Each of a drone's four legs, an 18 mm tube splayed outward by 20 degrees, hangs from the underside of the hub by this part. The datum is the point where the leg's axis meets that flat underside. Three M4 screws come down through it with 6 mm of thread to spare: two at 8 mm inward and 17 mm to either side, one at 23 mm inward. The leg ends 10.3 mm short of the datum along its axis, and its 4.2 mm cross hole is 31 mm from the datum, square to the plane of the splay. A shell below leaves a window 31 mm inward and 24 mm to each side. A full hard landing bends the joint with about 15 N m. In flight the tank pulls on it with up to 120 N. It is exposed to spray, and 8,000 are used a year.

A sloping bore under a level flange would take several set-ups to machine, and 8,000 a year pays for a die, so I cast it in A380. The part is symmetrical about the plane of the splay. One casting therefore fits all four corners.

The barrel is 23.5 mm outside with a bore reamed to 18.1 mm, which leaves 2.7 mm of wall. It is 44 mm long and takes in 33.7 mm of leg. The bore then narrows to about 15 mm, so the tube's end meets a shoulder and landing loads don't rest on the cross bolt. Flat bosses, 27 mm apart, seat the bolt's head and nut.

The flange is 6 mm thick and tapers round the three tapped holes, so it passes through the shell's window. If 15 N m tips it about its inner edge, the worst screw is pulled with about 340 N, which is light for an M4 with 6 mm of thread. Powder coat keeps the spray off.

The model, in FreeCAD:

```python
"""Leg socket."""

import math
import FreeCAD as App
import Part
from FreeCAD import Vector

ARM_Z = 582
CORE = {3: 2.5, 4: 3.3}
LEAD_IN = 0.8
ROOT_H = 40
PLATE_T = 2
PLATE_OUT = ROOT_H / 2 + PLATE_T
PAD_D = 35
LEG_D = 18
LEG_SPLAY = 20
LEG_ENDS = (13, 567)
FITTING_D, FITTING_PLAY, BOLT_D, BOLT_SEAT, BOSS_D = 23.5, 0.1, 4.2, 13.5, 9
LEG_SOCKET_L, LEG_SOCKET_BOLT, LEG_FLANGE_T = 44, 31, 6
LEG_FLANGE = [(-29, 0), (-28, 6), (-12, 22), (-3, 22), (9, 7), (10, 0)]
LEG_SCREWS = [(-8, 17), (-8, -17), (-23, 0)]
UP, DOWN = Vector(0, 0, 1), Vector(0, 0, -1)


def cos(angle):
    return math.cos(math.radians(angle))


def tan(angle):
    return math.tan(math.radians(angle))


def outline(points):
    """A closed face through the points."""
    return Part.Face(Part.makePolygon(points + [points[0]]))


def pin(start, end, d, d_end=None):
    """A round or tapered bar between two points."""
    way = end - start
    if d_end is None:
        return Part.makeCylinder(d / 2, way.Length, start, way)
    return Part.makeCone(d / 2, d_end / 2, way.Length, start, way)


def funnel(mouth, way, bore):
    """The lead-in at the mouth of a bore."""
    return pin(mouth, mouth + Vector(way).normalize() * (2 * LEAD_IN), bore + 2 * LEAD_IN, bore - 2 * LEAD_IN)


def hole(at, along, d, depth):
    return {"at": at, "along": along, "d": d, "depth": depth}


def tapped(at, along, size, depth, thread):
    return {**hole(at, along, CORE[size], depth), "tap": size, "tap_depth": thread}


def drilled(holes):
    """What drill and tap take away for a table of holes."""
    cuts = []
    for h in holes:
        at, along, r, deep = h["at"], h["along"], h["d"] / 2, h["depth"]
        mouth = at - along * 0.5
        end = at + along * deep
        cut = pin(mouth, end, h["d"]).fuse(Part.makeCone(r, 0, r / tan(59), end, along))
        if "tap" in h:
            cut = cut.fuse(pin(mouth, at + along * h["tap_depth"], h["tap"]))
        cuts.append(cut)
    return cuts


def along_leg(z):
    return (z - PAD_D / 2) / cos(LEG_SPLAY)


SPLAY = App.Rotation(Vector(0, 1, 0), -LEG_SPLAY)
LEG_UP = SPLAY.multVec(UP)
FIT_BORE = LEG_D + FITTING_PLAY


def on_leg(s):
    return LEG_UP * s


def bolt_bosses(at):
    """Seats for the head and nut of a cross bolt along y."""
    return [pin(at, Vector(at.x, s * BOLT_SEAT, at.z), BOSS_D + 1.5, BOSS_D) for s in (1, -1)]


def cross_hole(at, seat=BOLT_SEAT, d=BOLT_D):
    return hole(Vector(at.x, seat, at.z), Vector(0, -1, 0), d, 2 * seat + 1)


def cored(mouth, end, bore):
    """The tapered hole that is cast where the drill follows, with its lead-in."""
    way = end - mouth
    return pin(mouth, end, bore - 0.6, bore - 0.6 - 2 * way.Length * tan(1.5)).fuse(funnel(mouth, way, bore))


def drafted_flange(half_outline, thick):
    """A flat-topped flange under z = 0 whose underside rises away from the parting at y = 0."""
    wide = max(y for _, y in half_outline) + 1
    points = half_outline + [(x, -y) for x, y in half_outline[-2:0:-1]]
    section = [(wide, 0), (wide, -thick), (0, -thick - wide * tan(1.5)), (-wide, -thick), (-wide, 0)]
    flange = outline([Vector(x, y, 0) for x, y in points]).extrude(DOWN * (thick + 2))
    return flange.common(outline([Vector(-50, y, z) for y, z in section]).extrude(Vector(100, 0, 0)))


LEG_STOP = along_leg(ARM_Z - PLATE_OUT) - LEG_ENDS[1]
SOCKET_CORES = [cored(on_leg(-LEG_SOCKET_L), on_leg(-LEG_STOP - 1), FIT_BORE), pin(on_leg(-LEG_STOP - 1), on_leg(6), 15, 14)]
LEG_SOCKET_HOLES = [hole(on_leg(-LEG_SOCKET_L), LEG_UP, FIT_BORE, LEG_SOCKET_L - LEG_STOP), cross_hole(on_leg(-LEG_SOCKET_BOLT)),
                    *[tapped(Vector(x, y, 0), DOWN, 4, 9.5, 8) for x, y in LEG_SCREWS]]


def leg_socket_casting():
    socket = pin(on_leg(-LEG_SOCKET_L), on_leg(6), FITTING_D)
    socket = socket.cut(Part.makeBox(100, 100, 50, Vector(-50, -50, 0)))
    socket = socket.fuse(drafted_flange(LEG_FLANGE, LEG_FLANGE_T)).removeSplitter()
    for boss in bolt_bosses(on_leg(-LEG_SOCKET_BOLT)):
        socket = socket.fuse(boss)
    for core in SOCKET_CORES:
        socket = socket.cut(core)
    return socket.removeSplitter()


casting = leg_socket_casting()
holes = LEG_SOCKET_HOLES

piece = casting
for cut in drilled(holes):
    piece = piece.cut(cut)

result = piece.removeSplitter()
Part.show(result)
```
